The hood of a battery's control unit is fastened to its tray from below, so that the screws there don't show. Four lugs inside the hood take those screws. The datum is the screw's axis and the top of the tray's floor.

- The hood's steel wall has its inner face 31.8 from the axis.
- An M4 screw comes up through the floor.
- A foam gasket under the hood's edge must be squeezed to 3.5 mm and no further. That is reached when the lug rests on the floor.
- The nearest bracket on the floor starts 29 to one side of the axis. When the hood is fitted or removed it shifts 8.2 toward that bracket.
- People lift the 10 kg control unit by its hood, so allow 50 N on one lug.
- 40,000 a year, painted with the hood.

The lug is an angle in 2 mm DC01, spot welded to the hood's wall by an upright 25 high. Its foot runs 31.8 in to the screw and 8 beyond, and its flat underside lands on the floor. That contact is the stop for the gasket, so the fitter can simply tighten the screw.

With 50 N at the screw, the moment at the bend is about 50 × 31 = 1,550 Nmm. The foot is 40 wide, so that makes 58 MPa.

The width also has a limit. Half of it is 20, and with the 8.2 of sideways shift the lug comes within 0.8 of the bracket beside it. A wider one would catch.

The M4 thread sits in a collar drawn upward, 3.3 long with the sheet. It is plugged while the hood is powder coated.

The part in CadQuery (millimetres):

```python
"""Hood lug. Welded inside the hood; it lands on the floor and so limits the gasket's squeeze. The screw is at the origin"""

import cadquery as cq

DEPTH = 350
WALL_T = 1.2
COLLAR_H = {1: 1.1, 1.2: 1.3, 1.5: 1.3, 2: 1.3}  # tapped collar, by thickness of sheet: with it M4 has three turns or more
SIDES = (-1, 1)
HOOD_SCREWS, LUG_W = [(s * x, s * -142) for s in SIDES for x in (-170, 41)], 40
SILL_T = 2


def tapped(sheet, d, t):
    """The sheet with an extruded, tapped collar at the origin, rising from the sheet's underside."""
    height = t + COLLAR_H[t]
    collar = cq.Workplane("XY").circle((d + t) / 2).extrude(height)
    bore = cq.Workplane("XY").circle(d / 2).extrude(height)
    return sheet.union(collar).cut(bore)


y = abs(HOOD_SCREWS[0][1]) - DEPTH / 2 + WALL_T + SILL_T / 2
outer, inner = y - SILL_T / 2, y + SILL_T / 2

# bent with an inside radius of one thickness
sheet = (
    cq.Workplane("YZ")
    .moveTo(8, 0)
    .lineTo(outer + 2 * SILL_T, 0)
    .tangentArcPoint((-2 * SILL_T, 2 * SILL_T))
    .lineTo(outer, 25)
    .lineTo(inner, 25)
    .lineTo(inner, 2 * SILL_T)
    .tangentArcPoint((SILL_T, -SILL_T))
    .lineTo(8, SILL_T)
    .close()
    .extrude(LUG_W / 2, both=True)
)

result = tapped(sheet, 4, SILL_T)
```
